An ultrasonic module looks ahead from each side of a school robot, and this part houses it from behind and fixes it to the robot. Seen from the middle of its front rim: the module's board, 45 × 20 × 1.6 mm, has its back 7.9 mm behind, with a socket of 12.4 × 5.75 mm on it, 7 mm high and 6.5 mm above the middle, which a plug of about 12 × 5 mm enters from the rear; a front piece with round ends, 55.4 × 28.9 mm, slides in and has a 6 mm wide hook above and below, whose barbs bear at 14.3 mm behind and reach 15 mm from the middle. An upright keyed stud, 9.9 mm round over 8.1 square, stands 28 mm behind the rim, clamps 3 mm and has a 15 mm nut on top, 3.2 mm high. The pods are the robot's widest points and get knocked; 10,000 a year.

The front piece fixes the inside, 55.7 × 29.2 mm with 0.3 of play. A 2.4 mm wall round it gives 60.5 × 34 mm, thick enough for a part that strikes table legs, and its back edge is rounded by 1.2 mm.

The cup is 16.5 mm deep, so the barbs end level with its back, where they can be pressed to open it. They catch in pockets sunk into the wall from behind. Four ribs, 6.6 mm high, bear on the corners of the board, and a 13 × 6.2 mm window passes the plug and clears the socket, which reaches 0.4 mm into it.

A level lug, 3 mm thick and 20 mm wide, runs back to the stud. Its hole, 10.2 mm round over an 8.4 mm square, keeps the pod pointing forward. The nut has 4 mm to the cup's back and can be turned. Its top is 4.7 mm above the middle and the plug's underside only about 4 mm, so the plug goes in before the nut, and comes out only once the nut is off.

ABS is moulded with the pockets open to the rear, so only the lug and its hole need slides.

The part in CadQuery (millimetres):

```python
"""Pod cup. The origin is the middle of the front rim; z runs forward and y points up."""

import math
import cadquery as cq

PITCH = 20  # hole grid
PLATE = 3  # plate thickness
HOLE_D, HOLE_SQUARE = 10.2, 8.4  # a round hole laid over a square one
DRAFT = 0.6
BARB, BARB_L = 0.5, 2.2  # of the snap hooks
LATCH_PLAY = 0.3  # behind a barb, so that it latches at any moulded size
POD_W, POD_H, POD_L, POD_WALL, POD_LUG = 60.5, 34, 16.5, 2.4, 28  # POD_LUG: from the rim to the lug's hole
SONAR_BOARD = (45, 20, 1.6)
CAN_H = 12
CAN_PROUD = 5.7
SONAR_Z, SONAR_SOCKET_Y = CAN_PROUD - CAN_H, 7


def lean(height, angle=DRAFT):
    return height * math.tan(math.radians(angle))


def rib(length, thickness, height):
    """A drafted rib on z = 0; length and thickness are those of its top."""
    return (
        cq.Workplane("XY")
        .rect(length + 2 * lean(height), thickness + 2 * lean(height))
        .extrude(height, taper=DRAFT)
    )


def barb_pockets(hook, catch, depth):
    """Where the barbs of two hooks lie, sunk in a housing's back."""
    inner, outer = hook[0] - BARB - 0.3, hook[1] + BARB + 0.4
    spread = 2 * lean(depth, 1)
    return (
        cq.Workplane("XY", origin=(0, 0, catch - depth))
        .rarray(1, inner + outer, 1, 2)
        .rect(6.6 + spread, outer - inner + spread)
        .extrude(depth, taper=1)
    )


POD_ROOM = (POD_W - 2 * POD_WALL, POD_H - 2 * POD_WALL)
POD_HOOK = (POD_ROOM[1] / 2 - 1.7, POD_ROOM[1] / 2 - 0.3)
POD_CATCH = BARB_L + LATCH_PLAY - POD_L  # the barbs end level with the cup's back

floor = 2 - POD_L
cup = (
    cq.Workplane("XY")
    .slot2D(POD_W, POD_H)
    .extrude(-POD_L, taper=1)
    .faces("<Z").edges().fillet(1.2)
    .faces(">Z").edges().chamfer(1.2)
)
room = cq.Workplane("XY").slot2D(*POD_ROOM).extrude(floor, taper=1)

lug_top = POD_LUG - POD_L + 1
lug = (
    cq.Workplane("XZ", origin=(0, 0, -POD_LUG))
    .moveTo(-PITCH / 2, lug_top)
    .lineTo(-PITCH / 2, 0)
    .threePointArc((0, -PITCH / 2), (PITCH / 2, 0))
    .lineTo(PITCH / 2, lug_top)
    .close()
    .extrude(PLATE / 2, both=True)
    .moveTo(0, 0).circle(HOLE_D / 2).extrude(PLATE, both=True, combine="cut")
    .moveTo(0, 0).rect(HOLE_SQUARE, HOLE_SQUARE).extrude(PLATE, both=True, combine="cut")
)

ribs = (  # bear on the module
    cq.Workplane("XY", origin=(0, 0, floor))
    .rarray(SONAR_BOARD[0] - 4, SONAR_BOARD[1] - 2, 2, 2)
    .eachpoint(
        lambda loc: rib(5, 1.2, SONAR_Z - SONAR_BOARD[2] - floor).val().moved(loc),
        useLocalCoordinates=True,
    )
)

window = (  # window for the plug
    cq.Workplane("XY", origin=(0, SONAR_SOCKET_Y - 0.4, floor))
    .rect(13, 6.2)
    .extrude(-2)
)

result = (
    cup.cut(room)
    .union(lug)
    .union(ribs)
    .cut(window)
    .cut(barb_pockets(POD_HOOK, POD_CATCH, 3))
)
```
